The front bolts that hold a gantry's beam to its legs are M16 and come up from below. Each passes a 25 mm steel cap plate with an 18 mm hole and screws into a 25 mm aluminium plate above. On so short a length they lose tension as the painted joint settles and the carriage reverses. Design a piece to go under each bolt head that cures this.

From the bolt's axis, a rib's face is 20 mm to the rear and the cap plate's edge is 25 mm to the front. The rib ends 9 mm short of the axis sideways, and is fillet welded to the cap plate. The bolt is an M16 x 110 socket screw with a 24 mm head, tightened to about 60 kN. It needs at least 20 mm of thread in the aluminium. We use 480 a year.

A longer bolt stretches more for the same tension, so a little settling costs it less. The sleeve is 62 mm long. With the cap plate, the clamped length becomes 87 mm instead of 25, 3.5 times the stretch, and 23 mm of the bolt is left for the aluminium thread.

It is 35 mm across, which leaves 4.4 mm to the rib's nearest edge. That is too little for the weld. A usual 6 mm fillet carried round the rib's end comes within 16 mm of the axis, so a square end, 17.5 mm in radius, would stand on it and bend the bolt. A chamfered end, 13.5 mm in radius, clears the weld by over 2 mm. I chamfer both ends, so that the sleeve can't be fitted the wrong way up.

At the cap it then spreads 60 kN over about 320 mm², or 190 MPa on the painted steel, against 300 MPa under a bare bolt head. Under the bolt head the ring is smaller, about 210 mm² and 280 MPa, so I use C45 rather than mild steel.

It is turned from bar with a 17.5 mm bore. A 4 mm chamfer at each end leaves a 27 mm face, still wider than the bolt head. Blackening is enough indoors.

The part in build123d (millimetres):

```python
"""Clamp sleeve. Gives the front cap bolts the length to keep their tension."""

from build123d import *

CLEAR = {4: 4.5, 5: 5.5, 6: 6.6, 8: 9, 10: 11, 16: 17.5}
SLEEVE_D, SLEEVE_L, SLEEVE_EDGE = 35, 62, 4
STANDING = (Align.CENTER, Align.CENTER, Align.MIN)


def rod(d, low, high, mode=Mode.ADD):
    with Locations((0, 0, low)):
        Cylinder(d / 2, high - low, align=STANDING, mode=mode)


with BuildPart() as sleeve:
    rod(SLEEVE_D, 0, SLEEVE_L)
    chamfer(sleeve.edges().filter_by(GeomType.CIRCLE), SLEEVE_EDGE)  # either end clears the rib's weld
    Hole(CLEAR[16] / 2)

result = sleeve.part
```
